One end of a crane's carriage hangs from a wheeled bogie by this joint, which lets the bogie rock slightly and carries 18 kN. The bogie's plate is 20 mm thick with a 40 mm hole, and hangs centrally between two cheeks, each 12 mm thick and bored 40 mm, whose outer faces are 62 mm apart. On one outer face a 6 mm thick keeper is screwed down, with its straight edge 15.3 mm from the joint's axis; it must stop the piece from working out, yet allow removal for service from the other side.

The load goes in at the middle and out through the cheeks, whose centres are 50 mm apart. Bending is 18 kN × 50 / 4 = 225 N·m, which on 39.7 mm gives 37 MPa. The holes set the diameter rather than the strength, and the generous size keeps the pressure on the 20 mm plate at 23 MPa where it rocks. The 0.3 mm of play lets the pin go in by hand through three holes in line.

A head, 52 mm across and 8 mm thick, stops it on one side. On the other, just beyond the cheek, a groove 6.5 mm wide is turned down to 30 mm. The keeper slides up into it with 0.3 mm to spare and overlaps the pin by 4.5 mm. The groove lies outside the cheeks, so it carries none of the bending.

It is turned from C45 in two chuckings, with 1 mm chamfers to find the holes.

The part in build123d (millimetres):

```python
"""Bogie pin."""

from build123d import *

RUN = 0.1
LEAD_IN = 0.5
CHANNEL_T = 8
CARRIAGE_SLOT = 22
PIN_D = 40
PIN_HEAD = (52, 8)
PIN_GROOVE = 30
DOUBLER_T = 12
KEEPER_T = 6
PIN_GRIP = CARRIAGE_SLOT + 2 * CHANNEL_T + 2 * DOUBLER_T
CUT = Mode.SUBTRACT


def steps(start, *lengths):
    """Corners (diameter, station) of a row of cylinders, each given as (diameter, station of its end)."""
    corners = []
    for d, end in lengths:
        corners += [(d, start), (d, end)]
        start = end
    return corners


def half_section(outside, inside=(), edge=LEAD_IN):
    """Half section of a round piece from its corners (diameter, station), with every square outer edge chamfered."""
    corners = [Vector(d / 2, 0, z) for d, z in [*outside, *(inside or [(0, outside[0][1]), (0, outside[-1][1])])[::-1]]]
    corners = [p for k, p in enumerate(corners) if (p - corners[k - 1]).length > 1e-6]
    points = []
    for before, p, after in zip(corners[-1:] + corners, corners, corners[1:] + corners[:1]):
        a, b = p - before, after - p
        square = p.X > 0 and a.normalized().cross(b.normalized()).Y < -0.97
        points += [p - a.normalized() * edge, p + b.normalized() * edge] if edge and square and min(a.length, b.length) > 1.9 * edge else [p]
    return Face(Wire.make_polygon(points))


def ring(inner, outer, start, end, mode=Mode.ADD):
    revolve(half_section(steps(start, (outer, end)), steps(start, (inner, end)), 0), Axis.Z, mode=mode)


head_d, head_t = PIN_HEAD
with BuildPart() as part:
    revolve(half_section(steps(-head_t, (head_d, 0), (PIN_D - 3 * RUN, PIN_GRIP + KEEPER_T + 8)), edge=1), Axis.Z)
    ring(PIN_GROOVE, PIN_D, PIN_GRIP, PIN_GRIP + KEEPER_T + 0.5, CUT)

result = part.part
```
